- Holds one prescription lens behind the rim of a spectacle front, and opens so that an optician can change it.
- Lens outline, from the lens centre: a half circle of 22 mm radius below; above it, arcs of 19, 25 and 19 mm radius, 60° each. Its edge has a 110 to 120° ridge and may be 0.1 mm small across.
- The ridge lies 1.2 mm behind the back of the front. Solder may join the two only higher than 9 mm above the lens centre; the rest must move freely after painting.
- Two screw blocks are soldered to the outside, one either side of a point 16° up the outer 19 mm arc. They stand 0.4 mm apart on a true lens and may close until they touch.
- The rim hides only what lies within 0.9 mm outside the lens edge and 0.7 mm inside it.
- The shop's bender takes only plain stock. Left and right together: 6,000 a year.

This has to be a spring, a groove and a solder seat in one thin ring. I choose 316 stainless flat wire, 2.4 mm deep and 0.8 mm high, wound to the lens outline. Ready-grooved wire won't go through the bender, so the vee is milled afterwards. It is 0.5 mm deep at 110°, which beds a 110° ridge on both flanks, carries a blunter one on its edges, and leaves 0.3 mm of wire behind it. The ring stays inside the hidden band on both edges.

Below the 9 mm line, 0.2 mm is milled off the face, so solder and paint don't bind the free part to the front. The same relief on the other face makes the ring symmetrical, and one piece serves left and right.

The split is 0.5 mm wide, more than the 0.4 mm between the blocks. The blocks therefore meet before the wire's ends do, and the full take-up is there for a small lens.

CAD program (CadQuery, mm):

```python
"""Eyewire. Open at the outer side. Only its top lies on the front and is soldered; the rest springs open to take the lens."""

from math import cos, degrees, radians, sin, tan
import cadquery as cq

LENS_W = 44
LENS_CHAIN = [(19, 60), (25, 60), (19, 60), (LENS_W / 2, 180)]
RIDGE_ANGLE = 110
WIRE_W, WIRE_H, GROOVE_DEPTH = 2.4, 0.8, 0.5  # the standard vee for the lens ridge; milled in flat wire in place of being rolled
WIRE_BACK = WIRE_H - GROOVE_DEPTH
SEAM_Z, RELIEF = 9, 0.2  # below this height the wire stands clear of the front, so that solder and paint leave it free
SPLIT_AT, SPLIT_W = 16, 0.5  # degrees up the first arc; the gap between the wire's ends
SIDE_R = LENS_CHAIN[0][0]
SPLIT_HALF = degrees(SPLIT_W / 2 / SIDE_R)


def lens_shape(grow):
    """The outline of the lens, moved outward by grow."""
    shape = cq.Workplane("XZ").moveTo(LENS_W / 2 + grow, 0)
    x, y, start = LENS_W / 2, 0, 0
    for radius, angle in LENS_CHAIN:
        cx, cy = x - radius * cos(radians(start)), y - radius * sin(radians(start))
        mid, end = [
            (cx + (radius + grow) * cos(radians(a)), cy + (radius + grow) * sin(radians(a)))
            for a in (start + angle / 2, start + angle)
        ]
        shape = shape.threePointArc(mid, end)
        start += angle
        x, y = cx + radius * cos(radians(start)), cy + radius * sin(radians(start))
    return shape.close()


def ridge():
    """The lens shape with the vee of its edge."""
    return lens_shape(0).extrude(3, both=True, taper=90 - RIDGE_ANGLE / 2)


eyewire = (
    lens_shape(WIRE_BACK)
    .extrude(WIRE_W / 2, both=True)
    .cut(lens_shape(-GROOVE_DEPTH).extrude(WIRE_W, both=True))
    .cut(ridge())
)

relief = (
    cq.Workplane("XY", origin=(0, 0, SEAM_Z - LENS_W))
    .pushPoints([(0, -WIRE_W / 2), (0, WIRE_W / 2)])
    .box(2 * LENS_W, 2 * RELIEF, LENS_W, centered=(True, True, False))
)

split = (
    cq.Workplane("XZ", origin=(LENS_W / 2 - SIDE_R, 0, 0))
    .transformed(rotate=(0, 0, SPLIT_AT))
    .polyline([(0, 0), *[(LENS_W, LENS_W * tan(radians(a))) for a in (-SPLIT_HALF, SPLIT_HALF)]])
    .close()
    .extrude(WIRE_W, both=True)
)

result = eyewire.cut(relief).cut(split)
```
